- The flat foot of a rocking steam cylinder. It slides on a fixed port face and carries the pivot. Datum: the pivot axis at the port face.
- The cylinder is 9.5 mm outside, with its axis 8.5 mm from the face. It is joined to the shoe for good. Its port is 7 mm ahead of the pivot.
- The fixed face has two 1.3 mm ports, 7 mm from the pivot, 12.5° above and below the centre line. The shoe swings 12.5° each way, and must seal the port that it isn't using.
- The pivot pin has a 3.96 mm shank and an M3 end 3 mm long. It turns in a bearing 3 mm deep behind the face. A spring pulls it with 11.6 N.
- The piston pushes the cylinder forward with up to 8 N, along its axis.
- Steam, oil, water.
- 600 a year, two per engine.

Tipping sets the length. The 8 N acts 8.5 + 1.5 = 10 mm from the middle of the pin's bearing, so it tips the shoe with 80 N mm about its front edge. With that edge 10 mm ahead of the pivot, the spring holds with 116. Behind the pivot 8 mm is enough.

At full swing the idle port's far edge lies 3.6 mm off the centre line. A width of 11.5 mm covers it with 2.1 mm to spare.

A relief 6 mm wide and 0.2 deep crosses the middle, so the shoe rests on its two ends and can't rock on a high centre. The web under the cylinder is 3.7 mm, which leaves 3.5 mm of M3 thread; the pin stops short of the cylinder.

The shoe is C360 brass, like most fittings that are brazed and lapped. The 10 mm saddle is milled first. Then face, port and thread come from one set-up. The face is lapped after brazing; the rest is nickel plated.

CAD program (FreeCAD, mm):

```python
"""Shoe. The port face is z = 0, the origin on the pivot."""

import FreeCAD as App
import Part
from FreeCAD import Vector

SCREW = 3
SOLDER = 0.1
FACE_Y = 22
CYL_Y = 30.5
CYL_D = 9.5
PORT_D = 1.3
PORT_ARM = 7
SHOE_FRONT, SHOE_L, SHOE_W, SHOE_H, SHOE_R = -10, 18, 11.5, 6, 4
SHOE_SEAT_D, SHOE_RELIEF_W, SHOE_RELIEF = 10, 6, 0.2
SHOE_WEB = CYL_Y - FACE_Y - (CYL_D + SOLDER) / 2
FAR = 150

body = Part.makeBox(SHOE_L, SHOE_W, SHOE_H, Vector(SHOE_FRONT, -SHOE_W / 2, 0))
top_edges = [
    e
    for e in body.Edges
    if e.BoundBox.ZMin > SHOE_H / 2 and e.BoundBox.XLength > SHOE_L / 2
]
body = body.makeFillet(SHOE_R, top_edges)
seat = Part.makeCylinder(
    SHOE_SEAT_D / 2,
    SHOE_L,
    Vector(SHOE_FRONT, 0, SHOE_WEB + SHOE_SEAT_D / 2),
    Vector(1, 0, 0),
)
relief = Part.makeBox(
    SHOE_RELIEF_W,
    FAR,
    2 * SHOE_RELIEF,
    Vector(-SHOE_RELIEF_W / 2, -FAR / 2, -SHOE_RELIEF),
)
screw = Part.makeCylinder(SCREW / 2, SHOE_H)
port = Part.makeCylinder(PORT_D / 2, SHOE_H, Vector(-PORT_ARM, 0, 0))

result = body.cut(seat).cut(relief).cut(screw).cut(port)
Part.show(result)
```
